- Lines the cable way of a robot joint and turns slowly with the output, inside a motor shaft at up to 3,000 rpm.
- A 7 mm cable bundle must pass.
- Neighbours, by station along the axis in mm:
  - output plate: 10 mm bore from -7 to -2.7, with a shoulder at -7
  - lip seal for a 10 mm shaft, -2.3 to 0.7, turning with the motor
  - motor shaft: 11.2 mm bore, 0.8 to 33.2
  - circuit board: 11 mm hole, 35.8 to 37.4
  - magnet ring: 11 mm hole, 38.7 to 39.9
  - encoder sleeve: 10 mm bore, 39.9 to 42.3, with an M1.6 set screw at 41.1; it needs a stop in front
  - ball bearing: 10 mm bore, 42.5 to 47.5
- It goes in from the output side; sleeve and bearing slide on from the rear.
- Grease at the seal, dry elsewhere. Loads are only drag and cable pull.
- Yearly need: 1,000.

An 8 mm bore passes the bundle, and everything outside is a chain of seats within 11 mm.

The front end is 10.05 mm, a press fit in the plate, and runs on at that size as the seal's track. The lip rubs there at π × 0.010 × 50 = 1.6 m/s, so the 7075-T6 tube is hard anodised, 30 µm.

Through the motor shaft it grows to 10.6 mm. This gives a wall of 1.3 mm and leaves 0.3 mm of air all round. It is 10.5 mm at the board, 0.25 mm clear.

At station 39.9 it steps down to 9.97 mm. The step stops the encoder sleeve, and bearing and sleeve slide on from behind. A flat 2 mm wide gives the set screw a seat and leaves 0.8 mm of wall, so that screw may only be nipped up.

It is turned from drawn tube, all seats in one chucking against the tailstock. The flat is milled.

The model, in build123d:

```python
"""Output tube."""

from build123d import *

EDGE = -0.2  # in an outline, a negative corner is a chamfer and a positive one a radius
LEAD_IN = -0.3
PRESS = 0.05  # a pressed shaft is this much over its hole
SLIP = 0.03  # play of a pilot, and of a seat for retaining compound
FLANGE_D = 70
TUBE_D, TUBE_BORE, TUBE_Z, TUBE_END = 10, 8, -7, 47.5
TUBE_SHANK_D, TUBE_WAIST_D, TUBE_TRACK_END, TUBE_STEP = 10.6, 10.5, 1, 27.2
TUBE_FLAT, TUBE_FLAT_W = 4.8, 2  # for the encoder sleeve's set screw, which the thin wall bears at 0.03 N m
OUTPUT_RING_END = 39.9
SLEEVE_END = 42.3
SET_SCREW_Z = (OUTPUT_RING_END + SLEEVE_END) / 2


def half_section(*outline):
    """The half section of a round piece, from corners (diameter, z) or (diameter, z, corner)."""
    with BuildSketch(Plane.XZ) as sketch:
        with BuildLine():
            Polyline([(p[0] / 2, p[1]) for p in outline], close=True)
        make_face()
        for d, z, corner in (p for p in outline if len(p) == 3):
            vertex = sketch.vertices().sort_by_distance((d / 2, z, 0))[0]
            if corner > 0:
                fillet(vertex, corner)
            else:
                chamfer(vertex, -corner)
    return sketch.sketch


def radial_bar(angle, start, width, z=0):
    """A strip that runs from the radius start outward, past every piece's rim."""
    with BuildSketch(Plane.XY.offset(z)) as sketch:
        with PolarLocations(start, 1, angle):
            Rectangle(FLANGE_D / 2, width, align=(Align.MIN, Align.CENTER))
    return sketch.sketch


TUBE_TURNED = [
    (TUBE_BORE, TUBE_Z, EDGE), (TUBE_D + PRESS, TUBE_Z, LEAD_IN), (TUBE_D + PRESS, TUBE_TRACK_END), (TUBE_SHANK_D, TUBE_TRACK_END + 1),
    (TUBE_SHANK_D, TUBE_STEP), (TUBE_WAIST_D, TUBE_STEP + 0.3), (TUBE_WAIST_D, OUTPUT_RING_END), (TUBE_D - SLIP, OUTPUT_RING_END),
    (TUBE_D - SLIP, TUBE_END, LEAD_IN), (TUBE_BORE, TUBE_END, 0.4)]

with BuildPart() as tube:
    revolve(half_section(*TUBE_TURNED), Axis.Z)
    extrude(radial_bar(0, TUBE_FLAT, TUBE_D, SET_SCREW_Z), TUBE_FLAT_W / 2, both=True, mode=Mode.SUBTRACT)

result = tube.part
```
